- One of sixteen strips round a pool robot's scrubbing roller. It must wipe smooth tiles and also reach into their joints.
- Datum: the roller's axis.
- It slides lengthwise into a groove of the roller tube, which is 61 mm across. The groove is 9.3 mm wide at its floor, at a radius of 27.9 mm, and 7.6 mm wide at its mouth, at 30.3 mm. The next groove is 22.5° on.
- Foam rings close the grooves 254 mm apart. They roll on the floor at a radius of 50 mm, and the strip should just reach it.
- 58 rpm, both ways.
- Chlorinated water, rough plaster. It is a wearing part.
- 640,000 a year, so the tool must be simple and fast.

Tiles and joints want different tools, so each strip has both: a fin that wipes, and a row of pins that poke. They point 11.25° apart, half the spacing of the strips, so fins and pins alternate almost evenly round the roller.

At 640,000 a year the tool must be a plain two-plate mould. The pins stand exactly in the line of draw. The fin leans away from it, which lets its two faces release into opposite halves. The foot's flank under the fin is still caught, by 0.6 mm, but soft TPE springs out of that as it is ejected. No slides are needed.

The strip is TPE, which bends both ways and pushes easily into the groove. Its foot is a dovetail, 9 mm narrowing to 7.4 mm, with 0.1 mm of play, and runs the full 254 mm.

The fin is 2 mm thick at its edge and 2.7 mm at its base. Eight slits, 12 mm deep, let it give in sections over uneven ground. The 28 pins are 2.6 mm at the tip. The fin reaches the 50 mm radius. The pins go on to 51 mm, so that they dip 1 mm into the joints; on the tiles they bend aside. Pins 0.5 mm shorter than the fin would end above the tiles, and touch a joint only if the foam sank.

The model, in build123d:

```python
"""Brush. A row of pins, which stand in the mould's line of draw along Y, and a slit fin beside them."""

import math
from build123d import *

draft = 0.5
roller_d = 100
tube_d = 56
brush_half, brush_base_d, fins, fin_t = 127, 61, 16, 2
fin_slits, slit_w, slit_depth = (22, 48, 74, 100), 1.5, 12
pin_d, pin_pitch, pins = 2.6, 9, 28
dovetail_foot = 9
dovetail_neck = 7.4
fin_off, pin_off = 0.7, 1  # fin and pins stand so far in from their radii, on one foot


def slope(angle):
    return math.tan(math.radians(angle))


def peg(d, root, tip, taper=draft):
    """A round boss or core pin along Z, d across at its tip and wider at its root."""
    base = Plane((0, 0, root), x_dir=(1, 0, 0), z_dir=(0, 0, tip - root))
    if not taper:
        return Solid.make_cylinder(d / 2, abs(tip - root), base)
    return Solid.make_cone(d / 2 + abs(tip - root) * slope(taper), d / 2, abs(tip - root), base)


def block(length, width, root, tip, radius=0, taper=draft):
    """A rib or pocket along Z, of that size at its tip and wider at its root."""
    grow = abs(tip - root) * slope(taper)
    face = Face.make_rect(length + 2 * grow, width + 2 * grow, Plane((0, 0, root), x_dir=(1, 0, 0), z_dir=(0, 0, tip - root)))
    if radius:
        face = face.fillet_2d(radius + grow, face.vertices())
    return Solid.extrude_taper(face, (0, 0, tip - root), taper) if taper else Solid.extrude(face, (0, 0, tip - root))


def put(shape, spots=((0, 0),), plane=Plane.XY):
    """Adds a feature at each spot of a plane."""
    add([plane.location * Pos(*spot) * shape for spot in spots])


def prism(corners, plane, start, end):
    """A polygon on a plane, drawn out along the plane's normal."""
    return Solid.extrude(plane.offset(start) * Face(Wire.make_polygon(corners)), plane.z_dir * (end - start))


def dovetail(grow=0.0):
    """The foot of a brush strip, or its groove in the tube, on the Y axis."""
    low, high = tube_d / 2 - grow, brush_base_d / 2 - 0.2
    a, b = dovetail_foot / 2 + 1.4 * grow, dovetail_neck / 2 + grow
    return [(-a, low), (a, low), (b, high), *([(b, high + 1), (-b, high + 1)] if grow else []), (-b, high)]


foot_turn, fin_turn = Rot(0, 0, 90 / fins), Rot(0, 0, 180 / fins) * Pos(fin_off, 0)

base, tip = brush_base_d / 2, roller_d / 2
fin = prism([(-fin_t / 2 - 0.35, base - 1), (fin_t / 2 + 0.35, base - 1), (fin_t / 2, tip - 0.03), (-fin_t / 2, tip - 0.03)], Plane.XY,
            1 - brush_half, brush_half - 1)
slits = [Plane.ZX.location * Pos(way * z, 0) * block(slit_w, 6, tip + 1, tip - slit_depth) for z in fin_slits for way in (1, -1)]
with BuildPart() as brush:
    put(foot_turn * prism(dovetail(), Plane.XY, -brush_half, brush_half))
    put(fin_turn * (fin - slits))
    put(peg(pin_d, base - 1, tip + 1, 1), [((k - (pins - 1) / 2) * pin_pitch, -pin_off) for k in range(pins)], Plane.ZX)  # they dip into the joints

result = brush.part
```
